Two motor leads enter a robot's wrist along its bend axis, through a hollow fixed journal. The wrist swings 130° either way at up to 375°/s. The leads must be held so that they turn with the wrist and flex only outside it.

From a shoulder in the wrist body, outward:
- The shoulder lies in a 49 mm bore, round a 46 mm opening.
- A bearing begins at 2.5 mm.
- The journal, bore 30 mm, runs from 2.5 to 27.5 mm and doesn't turn with the wrist.
- The leads are 5 mm each, 7 mm apart, and pull lightly outward.
- They are gripped by a bought rubber plug, 24 mm across and 10 mm long.

The rubber has to sit on the axis inside the journal, yet be carried by the wrist. That makes a flanged sleeve, turned from 6061, since the load is only the leads' pull.

The flange is 48.96 mm across and centres in the 49 mm bore, where it is glued on its shoulder. At 1.5 mm thick it stays 1 mm clear of the bearing. The 26 mm stem runs in the 30 mm journal with 2 mm all round and ends at 21.5 mm, inside its mouth.

A 22 mm bore squeezes the 24 mm plug onto the leads. At the outer end a lip of 18 mm bore keeps the plug from being drawn out. A 1 mm chamfer at the inner mouth lets the rubber in.

CAD program (CadQuery, mm):

```python
"""Lead guide. z = 0 is the shoulder in the wrist body, and outward is -z."""

import cadquery as cq

PLAY = 0.04
GUIDE_FLANGE = (49, 1.5)


def spigot(d):
    return (d - PLAY) / 2


GUIDE_D = 26
GUIDE_BORE = 22
GUIDE_LIP = 18
GUIDE_DEPTH = 20
GUIDE_LENGTH = 21.5


def make_lead_guide():  # turns with the wrist inside the journal; its rubber grips the two motor leads on the axis, so that they lie still from there to the motor
    return (
        cq.Workplane("XY")
        .circle(spigot(GUIDE_FLANGE[0]))
        .extrude(-GUIDE_FLANGE[1])
        .faces("<Z")
        .workplane()
        .circle(GUIDE_D / 2)
        .extrude(GUIDE_LENGTH - GUIDE_FLANGE[1])
        .faces(">Z")
        .workplane()
        .cboreHole(GUIDE_LIP, GUIDE_BORE, GUIDE_DEPTH)
        .faces("<Z")
        .edges()
        .chamfer(0.5)
        .faces(">Z")
        .edges(cq.selectors.RadiusNthSelector(-1))
        .chamfer(0.3)
        .faces(">Z")
        .edges(cq.selectors.RadiusNthSelector(0))
        .chamfer(1)
    )


result = make_lead_guide()
```
